- Turns one wheel of a 12.7 kg robot and carries its share of the weight.
- All positions run outward from the outer face of the inner bearing's flange.
- Two ball bearings; the outer one's middle is at 47.5 and its flange ends at 50.
- Bevel gear: its set screw presses at 8.
- Wheel: middle at 71; its hub is clamped on a face at 81.
- Bearings, gear and wheel all have hexagon bores, 7.05 across flats.
- Torque 1.83 N m at stall, in both directions. Radial load 125 N at the wheel's middle: the robot on two wheels, doubled for bumps.
- The axle must hold the row together endways, yet let the wheel off with a hand tool.
- Four a year.

With hexagon bores throughout, drawn hexagon bar 7 mm across flats carries the torque without keys. Stainless 303 cuts and taps easily and needs no coating.

The wheel overhangs the outer bearing by 71 − 47.5 = 23.5 mm. Bending there is 125 × 23.5 / 35.7 = 82 MPa, well within the steel, and the section is solid at that point.

The bar is sawn and faced to 81 mm, so it ends flush with the bearing flange inside and the clamping face outside. Each end has an M4 thread 11 deep. A screw and washer then close the row, and the outer one frees the wheel. A 45 degree lead-in on both ends helps the bores on.

One compromise: the gear's set screw lands over the inner thread, where the wall is 1.5 mm. It only places the gear, so it is tightened lightly.

CAD program (build123d, mm):

```python
"""Axle."""

import math
from functools import cache
from build123d import *

CHANNEL = 48
M4 = 4
HEX = 7
END_THREAD, SHAFT_LEAD_D = 11, 6.6  # M4 in a shaft's end, and where its 45 degree lead-in starts
TAP_DRILL, TAP_RUN_OUT = 3.3, 2.5  # M4
BEARING_W = 5
BEARING_FLANGE = 1
MOTOR_SHAFT = 24
AXLE_END = 200  # inside the wheel's hub
RAIL_X = 144
RAIL_IN = RAIL_X - CHANNEL / 2
MOTOR_BLOCK_T = 8
SPROCKET_L = 12
PULLEY_L = 12
MOUNT_X = 52
VECTOR_W = 24
BAND_W = 18
TOWER_IN = 150
FLY_SHAFT_L = 274
Z = Vector(0, 0, 1)
DOWN = (Align.CENTER, Align.CENTER, Align.MAX)


def polar(r, angle, centre=(0, 0)):
    return centre[0] + r * math.cos(math.radians(angle)), centre[1] + r * math.sin(math.radians(angle))


def hexagon(across_flats):
    """A shaft's section, with a flat toward +x."""
    return Face(Wire.make_polygon([polar(across_flats / math.sqrt(3), 30 + 60 * k) for k in range(6)]))


SHAFT_END = RAIL_IN + BEARING_FLANGE  # outer face of a bearing in an arm or an inner plate
OUTER_WHEELS = SHAFT_END + SPROCKET_L + 4  # where the overhung part of the intake roller starts
SHAFTS = {  # x of both ends
    "Axle": (RAIL_IN - BEARING_FLANGE, AXLE_END),
    "Intake shaft": (-OUTER_WHEELS - 2 * VECTOR_W - BAND_W, OUTER_WHEELS + 2 * VECTOR_W + BAND_W),
    "Jackshaft": (MOUNT_X - MOTOR_BLOCK_T / 2 + MOTOR_SHAFT + 1, TOWER_IN - BEARING_FLANGE + BEARING_W),
    "Front shaft": (-SHAFT_END - PULLEY_L, SHAFT_END),
    "Middle shaft": (-SHAFT_END - 2 * PULLEY_L, SHAFT_END + 2 * SPROCKET_L),
    "Feed shaft": (-SHAFT_END - 2 * PULLEY_L, SHAFT_END),
    "Flywheel shaft": (-FLY_SHAFT_L / 2, FLY_SHAFT_L / 2),
}
PLAIN_SHAFTS = ("Flywheel shaft",)  # held by set screws; the others have tapped ends


def facing(point, way, x=None):
    """A place at this point whose z runs along way."""
    return Plane(origin=point, z_dir=way, x_dir=x).location if x is not None else Plane(origin=point, z_dir=way).location


def tapped(places, depth):
    """Cuts blind M4 holes, each with its drilled run-out."""
    with Locations([facing(*place) for place in places]):
        Cylinder(M4 / 2, depth, align=DOWN, mode=Mode.SUBTRACT)
        Cylinder(TAP_DRILL / 2, depth + TAP_RUN_OUT, align=DOWN, mode=Mode.SUBTRACT)


def shaft_length(name):
    return SHAFTS[name][1] - SHAFTS[name][0]


@cache
def make_shaft(name):
    length, lead = shaft_length(name), SHAFT_LEAD_D / 2
    with BuildPart() as shaft:
        with BuildSketch():
            add(hexagon(HEX), rotation=90)
        extrude(amount=length)
        with BuildSketch(Plane.XZ):  # a lead-in on both ends
            Polygon((0, 0), (lead, 0), (lead + 1, 1), (lead + 1, length - 1), (lead, length), (0, length), align=None)
        revolve(mode=Mode.INTERSECT)
        if name not in PLAIN_SHAFTS:
            tapped([((0, 0, 0), -Z), ((0, 0, length), Z)], END_THREAD)
    return shaft.part


result = make_shaft('Axle')
```
